Wanted: a two-blade propeller that turns clockwise, seen from above, and lifts 33 gf at 41,000 rpm with 1.45 mN m. The motor can give 1.9 mN m for a moment.

It sits on a 1.5 mm steel shaft, on top of a rotor cap with a flat 4.4 mm across. Take that flat as zero. The shaft ends 4.7 mm above it. The propeller turns inside a guard ring whose inside radius is 20.6 mm at zero height, 21.0 mm at 2.4 mm and 21.6 mm at 4 mm. The ring flexes in a crash.

Owners fly indoors at 10 to 35 °C and hit furniture all day. They must be able to pull the propeller off and push on another, without screws. 20,000 a year.

Blades that hit furniture should flex and spring back, so I mould the propeller in PA6, which also flows well into thin sections. The blades reach a radius of 20 mm and leave about 1 mm to the ring.

Their pitch falls from about 28 degrees near the hub to 20 at the tip, because the tip moves faster. They are about 1 mm thick near the hub and 0.65 mm at the tip. At 41,000 rpm a blade of some 75 mg pulls with about 14 N, or 3 MPa on its 4.5 mm² root.

The hub is 5 mm across and as tall as the free shaft, 4.7 mm. Its bore is 1.45 mm, so it grips by interference alone. A lead-in, 1.8 mm wide and 1.3 mm deep, starts it straight. Nylon swells in damp air, which loosens the bore; I estimate that the loosest still holds 3 mN m, to be tested. The bore's tolerance is therefore +0.025 / -0.04 mm, gauged dry. The tightest bore, 1.41 mm, is stretched by 0.09 mm, or 6%, and dry PA6 yields at about 4%. The propellers are therefore conditioned in damp air before they are pressed on, which also makes the blades tougher.

CAD program (build123d, mm):

```python
"""Propeller CW."""

import functools
import math
from build123d import *

DRAFT = 1
FINE_DRAFT = 0.6
CAP_TOP = 8.1
SHAFT_TOP = 12.8
HUB_D, HUB_H, HUB_EDGE = 5, SHAFT_TOP - CAP_TOP, 0.3
HUB_BORE, HUB_MOUTH, HUB_LEAD = 1.45, 1.8, 1.3  # above its lead-in the bore grips the shaft, also when the nylon is damp and warm
BLADE = (  # span; leading edge (y, z); trailing edge (y, z); thickness
    (0.8, (-2.0, 3.2), (1.7, 0.8), 1.2),
    (3.5, (-3.8, 3.7), (1.45, 0.9), 1.1),
    (7, (-5.2, 3.9), (1.0, 1.2), 0.95),
    (11.5, (-5.5, 3.95), (0.65, 1.65), 0.85),
    (16, (-4.5, 3.8), (0.5, 2.1), 0.8),
    (19.9, (-2.0, 3.4), (0.35, 2.55), 0.7),
)
BLADE_EDGE = 0.35
BLADE_CAMBER = 0.06
UP = (Align.CENTER, Align.CENTER, Align.MIN)


def lean(height, angle=DRAFT):
    return height * math.tan(math.radians(angle))


def blade_line(row, rise=0.0, belly=0.0):
    """Leading edge, middle and trailing edge of a blade section's camber line, lifted by rise, and by belly in the middle."""
    span, (y0, z0), (y1, z1), _ = row
    return [(span, y0, z0 + rise), (span, (y0 + y1) / 2, (z0 + z1) / 2 + BLADE_CAMBER * (y1 - y0) + belly), (span, y1, z1 + rise)]


def blade_section(row):
    upper, lower = (blade_line(row, way * BLADE_EDGE / 2, way * row[3] / 2) for way in (1, -1))
    return Face(Wire([Edge.make_spline(upper), Edge.make_line(upper[2], lower[2]), Edge.make_spline(lower[::-1]), Edge.make_line(lower[0], upper[0])]))


@functools.cache
def make_propeller_cw():
    with BuildPart() as propeller:
        Cone(HUB_D / 2, HUB_D / 2 - lean(HUB_H, FINE_DRAFT), HUB_H, align=UP)
        fillet(propeller.edges().sort_by(Axis.Z)[-1], HUB_EDGE)
        with PolarLocations(0, 2):
            add(Solid.make_loft([blade_section(row).outer_wire() for row in BLADE]))
        Hole(HUB_BORE / 2)
        Cone(HUB_MOUTH / 2, HUB_BORE / 2, HUB_LEAD, align=UP, mode=Mode.SUBTRACT)
    return propeller.part


result = make_propeller_cw()
```
